Close the top of a drone's battery box. The box is 263 mm across and 241 mm deep, and the lid lies on its side walls between the front plate and the door.

From the centre, x across and y aft: corner bars offer M3 threads at x ±125.5, y ±100. Two packs stand 2 mm under the lid. Their plugs come out at x ±100, y 57.5; each is 14 x 28 mm where it passes the lid, has its grip above, and goes in and out with the lid on. Two plastic guides for the packs hang under the lid along x ±60, each on two 2.9 mm tapping screws at y ±60.

The lid carries only the guides. Warm air must get out. 60 a year.

It holds up almost nothing, so 1 mm 7075 sheet will do, cut flat to 263 x 241 mm and anodised.

The plugs set the large holes. A plug of 14 x 28 mm measures 31.3 mm from corner to corner, so a 38 mm port leaves 3 mm round it. Two ports would serve the plugs. There are four, placed alike front and rear: the other two let air out, and the lid can be fitted either way round. Twelve 10 mm holes near the edges and on the centre line vent the rest.

Eight 3.4 mm holes take the four corner screws and the guides' tapping screws.

CAD program (FreeCAD, mm):

```python
"""Centre lid."""

import FreeCAD as App
import Part
from FreeCAD import Vector

CLEAR = {3: 3.4, 4: 4.5, 5: 5.5, 6: 6.6}
BOX_W = 263
BOX_DEPTH = 241
BOX_T = 1
BAR = 10
BAR_LID_Y = 100
BAR_X = BOX_W / 2 - BOX_T - BAR / 2
PORT_D = 38
LID_HOLE_D = 10
LID_HOLE_XS = (0, 62, 94)
LID_HOLE_Y = 104
PACK_SIZE = (120, 220, 240)
PACK_SOCKET = (40, 58)
PACK_X = PACK_SIZE[0] / 2 + 0.1
PACK_KEY_SCREW = 60


def four(x, y):
    return [(a * x, b * y) for a in (-1, 1) for b in (-1, 1)]


def panel(x0, x1, y0, y1, holes, thickness=BOX_T):
    """A box plate. holes: (diameter, places)."""
    plate = Part.makeBox(x1 - x0, y1 - y0, thickness, Vector(x0, y0, 0))
    plate = plate.makeFillet(1, [e for e in plate.Edges if e.BoundBox.ZLength > thickness / 2])
    cutters = [
        Part.makeCylinder(d / 2, thickness + 2, Vector(x, y, -1))
        for d, places in holes
        for x, y in places
    ]
    return plate.cut(cutters)


small = [*{p for x in LID_HOLE_XS for p in four(x, LID_HOLE_Y)}, (0, -PACK_SOCKET[1]), (0, PACK_SOCKET[1])]
ports = four(PACK_SIZE[0] / 2 + PACK_SOCKET[0], PACK_SOCKET[1])

result = panel(-BOX_W / 2, BOX_W / 2, -BOX_DEPTH / 2, BOX_DEPTH / 2, [(CLEAR[3], four(BAR_X, BAR_LID_Y) + four(PACK_X, PACK_KEY_SCREW)), (LID_HOLE_D, small), (PORT_D, ports)])
Part.show(result)
```
